Design the wheel over which a lifting chain turns by 180° at the top of a column stage.

Datum is the wheel's axis and the chain's middle plane. The leaf chain is 8 mm wide, its centre line runs on a 40 mm radius, and it lies on a surface 4 mm below that line. The wheel turns on a ball bearing, 12 × 28 × 8 mm, centred on the plane. Its fixed stud grows to 16 mm right beside the bearing on the outer side.

Space is tight: a guide rail passes 7 mm inside the plane, a tube wall stands 10 mm outside it, and a guide block ends 43 mm below the axis.

The wheel carries 1.25 kN in work and 4.3 kN at the lift's rated force, at about 12 rpm. 80 a year.

The rail 7 mm away sets the width. I turn the sheave from C45 bar, 11 mm wide, so it clears the rail by 1.5 mm.

The tread is 72 mm in diameter, which puts the chain's middle on the 40 mm radius. Between the rims the groove is 8.6 mm wide, 0.6 more than the chain. That leaves rims of 1.2 mm, enough to guide a chain that pulls straight. They rise 5 mm above the tread to 82 mm diameter and pass the guide block with about 2 mm to spare.

The bearing is pressed into a seat bored 0.01 mm under 28. On the outer side the bore steps down to 24 mm. This shoulder locates the bearing on the chain's plane and still clears the 16 mm stud. The seat is open toward the inner side, so the bearing goes in from there.

CAD program (CadQuery, mm):

```python
"""Sheave."""

import cadquery as cq

SEAT = 0.01
SHEAVE_R = 40

tread, rim, seat = 2 * SHEAVE_R - 8, 2 * SHEAVE_R + 2, 28 - SEAT
bore = 24

sheave = (
    cq.Workplane("XZ")
    .polyline([
        (seat / 2, -5.5), (rim / 2, -5.5), (rim / 2, -4.3), (tread / 2, -4.3), (tread / 2, 4.3),
        (rim / 2, 4.3), (rim / 2, 5.5), (bore / 2, 5.5), (bore / 2, 4), (seat / 2, 4),
    ])
    .close()
    .revolve(360, (0, 0, 0), (0, 1, 0))
)

# break the outside corners: rim, bore and the mouth of the seat
sheave = (
    sheave.edges("%CIRCLE")
    .filter(lambda e: e.radius() > tread / 2 + 1 or e.radius() < bore / 2 + 1 or e.Center().z < -5)
    .chamfer(0.3)
)

result = sheave
```
